This plate joins a ward robot's base to its tower. Origin at the centre, front −y, mm; bearings run from the front toward +x.

- Below: M6 pillar ends (±111, ±90); camera with M3 threads (±32, −151); speaker, two 4.5 holes 54 apart, radius 150, bearing 291.
- Above: M6 post ends (±76, ±122).
- Lamp bays at bearings 60, 180, 300, radius 112: M5 screws ±10 and 4 mm locating pins ±23 sideways.
- Equipment trays at 120, 240, radius 127: pins ±38.
- A cover's flange lies on top from radius 159, with 4.5 holes on radius 165 at 45, 85, 120, 240, 275, 315.
- Cable bushings, 32, at (±139, −4); hose clamp, 24, at (18, −116).
- Cover wall at radius 173.
- Load: 27 kg, plus 60 N pushed sideways 1.2 m up.
- 200 a year.

Mass this high in the base works against stability, so I use 5 mm 6061-T6. It weighs about 1.2 kg, where steel of that thickness would weigh 3.5 kg.

The posts can't stand on the pillars; they are 47 mm apart, and the plate bends between them. The push puts about 240 N on a post and the weight 66 N, so 306 N × 47 mm = 14 N m. On a strip 70 mm wide that is about 50 MPa, well below the alloy's yield of some 270.

The outline is a plain disc of 171 mm radius. That gives the cover's flange a 12 mm landing and clears the cover's wall by 2 mm.

It is laser-cut. Small holes are then drilled, tapped and reamed in one jig, because they place the lamp bays and trays. The pin holes are 3.97 mm, so 4 mm pins press in and stay.

CAD program (OpenSCAD, mm):

```openscad
// Top plate.

$fn = 96;

BAYS = [60, 180, 300];
CARRIER_X = 111;
DECK_T = 5;
DECK_R = 170;
UPPER_PILLAR_Y = 90;
WIDE_EARS = [[-27, 0], [27, 0]];
CAMERA_Y = -151;
CAMERA_HOLES = [[-32, 0], [32, 0]];
SPEAKER_R = 150;
SPEAKER_BEARING = 291;
FLANGE_R = 165;
FLANGE_BEARINGS = [45, 315];
REAR_CLIP_BEARINGS = [120, 240];
FOOT_BOSS_BEARINGS = [85, 275];
POST_X = 76;
POST_Y = 122;
BRACKET_FOOT_R = 112;
BRACKET_DOWEL_X = 23;
BRACKET_SCREW_X = 10;
DOWEL_HOLE = 3.97;
TRAYS = [120, 240];
TRAY_FOOT_R = 127;
TRAY_DOWEL_X = 38;
TRAY_DRAIN = [18, -116];
DRAIN_WAY = 24;
DECK_WAYS = [[-139, -4], [139, -4]];
DECK_WAY_D = 32;
CLEAR_3 = 3.4;
CLEAR_6 = 6.6;

function corners(x, y) = [for (u = [x, -x], v = [-y, y]) [u, v]];

function pair(x, y) = [[-x, y], [x, y]];

// Shapes drawn for the front, carried round to each bearing.
module swung(bearings) {
    for (a = bearings) rotate(a) children();
}

module holes(points, d) {
    for (p = points) translate(p) circle(d = d);
}

module deck_taps() {
    // M4
    swung(concat(FLANGE_BEARINGS, REAR_CLIP_BEARINGS, FOOT_BOSS_BEARINGS))
        holes([[0, -FLANGE_R]], 4);
    swung([SPEAKER_BEARING])
        translate([0, -SPEAKER_R]) holes(WIDE_EARS, 4);
    // M5
    swung(BAYS) holes(pair(BRACKET_SCREW_X, -BRACKET_FOOT_R), 5);
}

module dowels() {
    swung(BAYS) holes(pair(BRACKET_DOWEL_X, -BRACKET_FOOT_R), DOWEL_HOLE);
    swung(TRAYS) holes(pair(TRAY_DOWEL_X, -TRAY_FOOT_R), DOWEL_HOLE);
}

linear_extrude(DECK_T)
    difference() {
        circle(DECK_R + 1, $fn = 360);
        holes(corners(CARRIER_X, UPPER_PILLAR_Y), CLEAR_6);
        holes(corners(POST_X, POST_Y), CLEAR_6);
        translate([0, CAMERA_Y]) holes(CAMERA_HOLES, CLEAR_3);
        holes(DECK_WAYS, DECK_WAY_D);
        holes([TRAY_DRAIN], DRAIN_WAY);
        deck_taps();
        dowels();
    }
```
